The bridge of a gantry scanner is a ladder: two level steel tubes, one above the other, joined by eleven short uprights without diagonals. Design the upright.

- Datum: the top of the lower tube, on the upright's axis. x runs along the bridge, z up.
- Both level tubes are 150 mm wide in y and 100 mm deep, with 4 mm walls. The upper one's underside is at z = 200, and a 6 mm air hole in it opens over the upright.
- Five uprights carry a shaft stand at y = 75, 100 mm wide and centred at z = 67. It pulls with up to 2.2 kN along y.
- The two end uprights take two 8 mm corner plates on their outer face, at y = ±55.
- Load: 10 kN of shear along x, which bends each end by 1.0 kN m.
- Fifty-five a year, painted after welding.

Without diagonals, the uprights keep the ladder in shape by bending, so they need stiff ends and full-width welds.

The post is 100 × 150 × 4 mm hollow section in S235. Its 150 mm side lies across the bridge, so its side walls stand in line with those of the level tubes and force passes from wall to wall.

Bent along the bridge, the section modulus is about 64,000 mm³, and 1.0 kN m gives 16 N/mm². The 100 mm side takes the full width of the shaft stand, and the 150 mm side has room for both corner plates on its flat.

Each post is sawn square to 200 mm. It has no holes: the air inside leaves through the upper tube during welding.

CAD program (CadQuery, mm):

```python
"""Bridge post."""

import cadquery as cq

CHORD = (100, 150, 4, 8)  # hollow section: size along x, size along y, wall, outer corner radius
POST_H = 200

w, h, wall, r = CHORD

bore = (
    cq.Workplane("XY")
    .rect(w - 2 * wall, h - 2 * wall)
    .extrude(POST_H)
    .edges("|Z")
    .fillet(r - wall)
)

result = (
    cq.Workplane("XY")
    .rect(w, h)
    .extrude(POST_H)
    .edges("|Z")
    .fillet(r)
    .cut(bore)
)
```
